At the middle of a kite's wing two upright plates stand 60 mm apart, and the wing's skin stops at each. Behind the rear spar this leaves a hole in the wing's shape, which this part closes.

Datum: the rear face of the rear spar, at the height of the wing's flat belly.

- The wing there is a wedge. It is 42 mm high at the spar, and its top falls at 21 degrees to the trailing edge, 106 mm behind.
- The surface must run flush with the wing's skin on the far side of each plate. The plates themselves stand out of the wing, below its belly and, over the first 50 mm or so behind the spar, above its top.
- The part is bonded between the plates and carries only the air's pressure, about 1.6 kPa or 10 N in all.
- Weight behind the wing spoils the kite's balance.
- Rain, sun, painted with the wing. Four a year.

A load of 10 N asks for almost no strength, so shape and weight decide. Folded sheet would need flanges to bond to and a sharp rear edge. A print in PA12 gives the wedge in one piece, and the ends of its walls take the glue.

It is 59.8 mm wide, which leaves 0.1 mm for adhesive at each plate. It follows the wing's outline and stops about 2 mm short of the sharp trailing edge, which would print ragged.

A wedge-shaped pocket runs right through from side to side. It leaves 1.5 mm of wall at the belly, 2 to 3 mm at the top and about 6 mm against the spar. Being open at both ends, the pocket lets the loose powder out, and the two plates close it once the part is glued in.

CAD program (FreeCAD, mm):

```python
"""Keel filler. Closes the wing between the keel plates.

x runs along the span from midway between the plates, y forward from the wing's leading edge, z up from its flat belly.
The rear face of the rear spar lies at y = -298.
"""

import math

import FreeCAD as App
import Part
from FreeCAD import Vector

BOND, FILM = 0.2, 0.1  # glue lines: where a piece slides in, and where it is pressed on or fitted


def rect(radius, angle):
    """The complex number of a length and an angle in degrees."""
    return radius * complex(math.cos(math.radians(angle)), math.sin(math.radians(angle)))


def walk(moves, t, start=0j):
    """Start and end of each flat (a length) and upward bend (inner radius, angle) of a sheet, along its underside."""
    at, way, legs = start, 1 + 0j, []
    for move in moves:
        if isinstance(move, tuple):
            arm = -1j * way * (move[0] + t)
            turn = rect(1, move[1])
            legs.append((at, at - arm + arm * turn))
            way *= turn
        else:
            legs.append((at, at + way * move))
        at = legs[-1][1]
    return legs


def wrap(bends, t):
    """An aerofoil bent from one sheet: its flat belly, the bends round the nose, and the flat that runs down to the trailing edge."""
    end = walk(bends, t)[-1][1]
    fall = math.radians(sum(b[1] for b in bends if isinstance(b, tuple)) - 180)
    back = (end.imag - 2 * t - BOND) / math.sin(fall)
    return [back * math.cos(fall) - end.real, *bends, back]


def nose_centre(moves, t, k):
    """The centre of the bend k."""
    heading = sum(b[1] for b in moves[:k] if isinstance(b, tuple))
    return walk(moves, t)[k][0] + rect(moves[k][0] + t, heading + 90)


SKIN_T = 0.4
WING = wrap([(150, 16), 1, (22, 112), 1, (100, 42), 1, (330, 31)], SKIN_T)
WING_NOSE = nose_centre(WING, SKIN_T, 3)
CHORD = WING_NOSE.real + WING[3][0] + SKIN_T
REAR_SPAR = (16, 20, 1)
REAR_SPAR_Y = -290
BOOM_D = 60
TRIM = 2  # cut off the trailing edge


def prism(points, half_width):
    """A solid through corners (y, z), reaching half_width to each side of x = 0."""
    corners = [Vector(-half_width, y, z) for y, z in points]
    face = Part.Face(Part.makePolygon(corners + corners[:1]))
    return face.extrude(Vector(2 * half_width, 0, 0))


# The flat upper skin, from the nose bends down to the trimmed trailing edge
top, tail = walk([*WING[:-1], WING[-1] - TRIM], SKIN_T, complex(-CHORD, 0))[-1]
front = REAR_SPAR_Y - REAR_SPAR[0] / 2 - BOND
front_z = tail.imag + (front - tail.real) * (top.imag - tail.imag) / (top.real - tail.real)

half_width = BOOM_D / 2 - FILM
body = prism([(-CHORD + TRIM, 0), (front, 0), (front, front_z), (tail.real, tail.imag)], half_width)
window = prism([(-304, 1.5), (-385, 1.5), (-385, 6), (-304, 36)], half_width)

result = body.cut(window)
Part.show(result)
```
